- Protects the lower side of a parcel cart, and whatever it brushes against: door frames, shelves, ankles.
- Lies on the flat outer face of two aluminium skirts that stand in line with a 4 mm gap. Datum: their lower edge, 50 mm above the floor, where the sheet is bent at 3.5 mm outer radius.
- Lengthwise it may fill the 964 mm between a corner guard at the front, which stands out 1.5 mm from the skirts, and the rear end of the skirts.
- Joining plates with bolt heads start 60 mm above the datum.
- At least 35 mm of floor clearance.
- It may stand out by 12 mm at most.
- Glancing rubs of about 100 N at walking pace. Should be easy to see and to renew.
- No holes in the skirts for it. 6 a year.

A rubbing strip wears and gets replaced, so it should be a plain stock item. Flat PVC strip of 8 x 55 mm, yellow right through, keeps its colour when scratched and only needs sawing to 960 mm and bevelling at the ends.

It is stuck on with foam tape, so the skirts stay undrilled. The strip hangs 7.5 mm below their lower edge, so a low obstacle meets plastic before the sheet's corner, and 42 mm of floor clearance remains. Its top edge ends 47.5 mm above the skirts' edge, clear of the joining plates. About 44 mm of its height lies on flat sheet, which over 960 mm gives the tape some 420 cm2.

In one length it also bridges the gap between the skirts, where a separate end could catch on a door frame. With about 1 mm of tape behind its 8 mm it stands out 9 mm, within the 12 mm allowed.

A square front end stands 7.5 mm proud of the corner guard, so it can catch on a door frame or an ankle. Both ends are therefore bevelled on the outer face, from 8 mm down to 0.5 mm over the last 25 mm; on its tape the front end is then flush with the guard. As both ends are alike, the same strip, turned end for end, fits the other side of the cart.

The part in CadQuery (millimetres):

```python
"""Side guard.

z runs along the cart from the strip's front end. x is the thickness and y the height, both from the strip's middle, which lies 20 mm above the skirts' lower edge. The outer face looks toward +x.
"""

import cadquery as cq

STRIP_Y = (560, 1520)
STRIP = (8, 55)
BEVEL, TIP = 25, 0.5  # length, and thickness left at the ends: on 1 mm of tape they are flush with the corner guard

outer, length = STRIP[0] / 2, STRIP_Y[1] - STRIP_Y[0]

strip = (
    cq.Workplane("XZ")
    .polyline([
        (-outer, 0),
        (TIP - outer, 0),
        (outer, BEVEL),
        (outer, length - BEVEL),
        (TIP - outer, length),
        (-outer, length),
    ])
    .close()
    .extrude(STRIP[1] / 2, both=True)
)

result = strip
```
